Three small servo motors in each robot drive their axes by toothed belt, and all three should use the same pulley: 900 a year. The belt is HTD 5M, 12 mm wide, and needs 24 teeth. From the motor's flange face, the 14 mm shaft has a shoulder of 18 mm diameter at 3 mm, level with the face of the motor's fixed 50 mm pilot, and ends at 30 mm, with a 5 mm key and an M4 thread in its end. The belt runs between 18.5 and 30.5 mm. A loose disc or washer under the end screw has to clamp the pulley. Torque peaks at about 1.9 N m and speed at 4,200 rpm. The belt has to slip on from the shaft's end.

The tooth load is small: 1.9 N m at the 19.1 mm pitch radius is 100 N. Aluminium 7075-T6 carries that and adds little inertia to the motor; anodising protects the teeth from wear. The pulley is turned, its keyway broached and its teeth milled.

It is 28 mm long on 27 mm of shaft, so it stands 1 mm proud and the end screw clamps the pulley, not the shaft. The other end bears on the shaft's shoulder with a nose of 17.5 mm. Behind that 1 mm nose the hub grows to 24 mm, and so runs clear of the motor's fixed pilot.

The teeth are 13 mm wide for the 12 mm belt. A fixed flange, 44 mm across and 1.5 mm thick, guides the belt on the motor's side. The outer side stays open for slipping it on.

CAD program (CadQuery, mm):

```python
"""Motor pulley. z = 0 is the end of its nose, on the shaft's shoulder, 3 mm out from the motor's flange face; z points to the shaft's end."""

import math
import cadquery as cq

EDGE = 0.3  # lead-in chamfer

SERVO_PILOT_H = 3
SERVO_SHAFT = 14
SERVO_KEY = 5
MOTOR_FLOOR = 49
BELT_PITCH = 5
PITCH_LINE = 0.57
SMALL_TEETH = 24
TEETH_W = 13
GROOVE_H, GROOVE_R, GROOVE_TIP_R, GROOVE_FLARE = 2.16, 1.56, 0.48, 7  # the 5M groove of JB/T 7512.2: depth, radius of root and tips, and each flank's angle
RIM_T = 1.5
RIM_H = 3.5
BELT_END_Y = 80  # the pulley's outer face; this and MOTOR_FLOOR, the motor's flange face, are measured from the middle of the robot's wrist
MOTOR_PULLEY_L = BELT_END_Y - MOTOR_FLOOR - SERVO_PILOT_H
KEYWAY = {3: 1.4, 5: 2.3, 6: 2.8}  # DIN 6885: a key's width, and its depth in the hub


def polar(radius, angle):
    return radius * math.cos(math.radians(angle)), radius * math.sin(math.radians(angle))


def pulley_radius(teeth):
    return teeth * BELT_PITCH / (2 * math.pi) - PITCH_LINE


def groove_side(teeth):
    """One side of a pulley's groove that opens toward +x: where its tip leaves the rim, the middle of the tip's round, the top and the foot of its flank, and its root."""
    radius = pulley_radius(teeth)
    up, across = cq.Vector(*polar(1, GROOVE_FLARE)), cq.Vector(*polar(1, GROOVE_FLARE + 90))
    root = cq.Vector(radius - GROOVE_H, 0)
    foot = root + cq.Vector(GROOVE_R, 0) + across * GROOVE_R
    beside = foot + across * GROOVE_TIP_R
    flank = math.sqrt((radius - GROOVE_TIP_R) ** 2 - beside.dot(across) ** 2) - beside.dot(up)
    center = beside + up * flank
    tip_mid = center + (center.normalized() - across).normalized() * GROOVE_TIP_R
    return [(p.x, p.y) for p in (center.normalized() * radius, tip_mid, foot + up * flank, foot, root)]


def pulley_grooves(teeth, top):
    """A pulley's grooves, down from its top."""
    left = groove_side(teeth)
    tip, tip_mid, head, foot, root = left
    right_tip, right_mid, right_head, right_foot, _ = [(x, -y) for x, y in left]
    groove = (
        cq.Workplane("XY", origin=(0, 0, top - TEETH_W))
        .moveTo(*tip)
        .threePointArc(tip_mid, head)
        .lineTo(*foot)
        .threePointArc(root, right_foot)
        .lineTo(*right_head)
        .threePointArc(right_mid, right_tip)
        .lineTo(right_tip[0] + GROOVE_H, right_tip[1])
        .lineTo(tip[0] + GROOVE_H, tip[1])
        .close()
        .extrude(TEETH_W)
        .val()
    )
    return cq.Workplane("XY").polarArray(0, 0, 360, teeth).eachpoint(lambda loc: groove.moved(loc), True)


nose_r = (SERVO_SHAFT + 3.5) / 2
hub_r = 24 / 2
teeth_r = pulley_radius(SMALL_TEETH)
rim_r = round(2 * (teeth_r + RIM_H)) / 2
bore_r = SERVO_SHAFT / 2
rim_top = MOTOR_PULLEY_L - TEETH_W
rim_bottom = rim_top - RIM_T

# (radius, z) of the outside, then of the bore
profile = [
    (nose_r - EDGE, 0),
    (nose_r, EDGE),
    (nose_r, 1),
    (hub_r - EDGE, 1),
    (hub_r, 1 + EDGE),
    (hub_r, rim_bottom),
    (rim_r - EDGE, rim_bottom),
    (rim_r, rim_bottom + EDGE),
    (rim_r, rim_top - EDGE),
    (rim_r - EDGE, rim_top),
    (teeth_r, rim_top),
    (teeth_r, MOTOR_PULLEY_L - EDGE),
    (teeth_r - EDGE, MOTOR_PULLEY_L),
    (bore_r + EDGE, MOTOR_PULLEY_L),
    (bore_r, MOTOR_PULLEY_L - EDGE),
    (bore_r, EDGE),
    (bore_r + EDGE, 0),
]

keyway = cq.Workplane("XY").box(
    bore_r + KEYWAY[SERVO_KEY], SERVO_KEY, MOTOR_PULLEY_L, centered=(False, True, False)
)

pulley = (
    cq.Workplane("XZ")
    .polyline(profile)
    .close()
    .revolve(360, (0, 0, 0), (0, 1, 0))
    .cut(pulley_grooves(SMALL_TEETH, MOTOR_PULLEY_L))
    .cut(keyway)
)

result = pulley
```
